Two splayed landing legs of a drone must not spread when it touches down. A tie joins them near the ground.
- It is bolted to a flat on each leg's collar. Both flats lie in one upright plane across the aircraft.
- Bolts: M4, level, at right angles to that plane, 397 mm apart and 82 mm above the ground.
- The bolts' length leaves at most 2.5 mm for the tie under their heads.
- Pull: about 45 N in a landing at 3 g. Stones and boots may knock it.
- Everything must stay at least 60 mm above the ground.
- It should weigh as little as possible.
- 40 a year, used outdoors.

A pull of 45 N would let a thin strip do, but a strip bends at the first knock. A 10 mm tube with a 0.6 mm wall is stiff in every direction and still light.

To fit under the bolt heads, the last 22 mm of each end is pressed shut to 1.2 mm, with a 12 mm blend into the round. The flat lies flush with one side of the tube, so the tie sits straight against both collars. The metal is 6061 in the soft T4 state, which takes the pressing better than T6.

The flats become 15.4 mm wide. With a 4.5 mm hole, 13 mm2 remains, and the pull gives 3.5 MPa. The tie is 413 mm long with its holes 8 mm from the ends. Its lowest edge is 82 - 7.7 = 74 mm above the ground.

CAD program (CadQuery, mm):

```python
"""Cross tie, drawn lying down along x; the origin is at mid-length on the tube's axis.

The flats' underside, at z = -5, goes against the collars. On the aircraft z is level, along the bolts toward their heads.
"""

import math
import cadquery as cq

CLEAR = {2.5: 2.7, 3: 3.4, 4: 4.5, 5: 5.5}
FLAT_HOLE = 8
SKID_X = 225
LEG_SPLAY = 21
KNOT = 74
TIE_D, TIE_WALL, TIE_FLAT = 10, 0.6, 22


def sin(degrees):
    return math.sin(math.radians(degrees))


TIE_L = 2 * (SKID_X - KNOT * sin(LEG_SPLAY) + FLAT_HOLE)

d = TIE_D
wall = TIE_WALL
length = TIE_L
flat = TIE_FLAT

wide, blend = math.pi * (d - wall) / 2 + wall, 1.2 * d


def outline(w, h, x, z):
    return cq.Workplane("YZ", origin=(x, 0, z)).slot2D(max(w, h + 0.02), h).val()


def loft(stations, less=0):
    wires = [outline(w - less, h - less, x, up) for x, w, h, up in stations]
    return cq.Workplane(obj=cq.Solid.makeLoft(wires, True))


start, z = length / 2 - flat - blend, wall - d / 2
stations = [(0, d, d, 0), (start, d, d, 0), (start + blend, wide, 2 * wall, z)]

tube = loft(stations + [(length / 2, wide, 2 * wall, z)]).cut(loft(stations, 2 * wall - 0.02))

hole = (
    cq.Workplane("XY")
    .moveTo(length / 2 - FLAT_HOLE, 0)
    .circle(CLEAR[4] / 2)
    .extrude(d, both=True)
)

result = tube.cut(hole).mirror("YZ", union=True)
```
